Signal cables from a transformer end in a weatherproof terminal box, IP54, mounted outdoors. You are designing the piece that forms its two sides and its front. It is closed behind by a back plate 416 mm wide, 610 high and 2.66 thick, and above and below by a separate roof and floor. The front must lie 214 mm from the back plate's rear face. A door 416 wide and 417 high covers the front's upper part, centred 73 mm above the box's middle; its foam seal presses on a band 8 to 20 mm in from the door's edges. An M8 vent plug goes in the hinge side, on the right. 150 boxes a year.

Sides and front in one piece leave no seam at the two front corners, where rain runs. I cut it from 1.52 mm stainless 304 sheet and bend it twice to a U, with an inside radius of 2 mm. It is 416 mm wide and 610 high, and its two rear edges are welded to the back plate.

The door's opening is 366 x 367 mm, centred 73 mm above the middle, with 6 mm corners. That leaves a frame 25 mm wide under the door's edge. The seal's band ends 20 mm in, so it lies wholly on metal with 5 mm to spare. Below the opening, 194 mm of closed front stiffens the U.

The vent's 8.3 mm hole is in the right side, 100 mm above the bottom and halfway along the depth. Opening and hole are laser cut in the flat blank, so nothing is machined after bending.

The model, in FreeCAD:

```python
"""Box shell, lying on its back: y is up in the box, z points out of its front, and the origin is in the middle of the back plate's rear face."""

import FreeCAD as App
import Part
from FreeCAD import Vector

BOX_W = 416
BOX_H = 610
BOX_D = 214
BOX_SHEET = 1.52
BOX_BACK = 2.66
BOX_BEND = 2
BOX_VENT = 8.3
BOX_VENT_UP = 100
DOOR_H = 417
DOOR_Y = 73
DOOR_LAP = 25
OPENING_CORNER = 6


def bent_block(width, top, radius):
    """Block from the back edge of the sheet up to top, with its two long top edges rounded."""
    block = Part.makeBox(width, BOX_H, top - BOX_BACK, Vector(-width / 2, -BOX_H / 2, BOX_BACK))
    edges = [e for e in block.Edges
             if abs(e.CenterOfMass.z - top) < 0.01 and abs(e.CenterOfMass.y) < 0.01]
    return block.makeFillet(radius, edges)


outside = bent_block(BOX_W, BOX_D, BOX_BEND + BOX_SHEET)
inside = bent_block(BOX_W - 2 * BOX_SHEET, BOX_D - BOX_SHEET, BOX_BEND)
part = outside.cut(inside)

opening_w = BOX_W - 2 * DOOR_LAP
opening_h = DOOR_H - 2 * DOOR_LAP
opening = Part.makeBox(opening_w, opening_h, 4 * BOX_SHEET,
                       Vector(-opening_w / 2, DOOR_Y - opening_h / 2, BOX_D - 2 * BOX_SHEET))
corners = [e for e in opening.Edges if abs(e.CenterOfMass.z - BOX_D) < 0.01]
opening = opening.makeFillet(OPENING_CORNER, corners)
part = part.cut(opening)

vent = Part.makeCylinder(BOX_VENT / 2, BOX_W,
                         Vector(0, BOX_VENT_UP - BOX_H / 2, BOX_D / 2), Vector(1, 0, 0))
part = part.cut(vent)  # for the vent plug

result = part.removeSplitter()
Part.show(result)
```
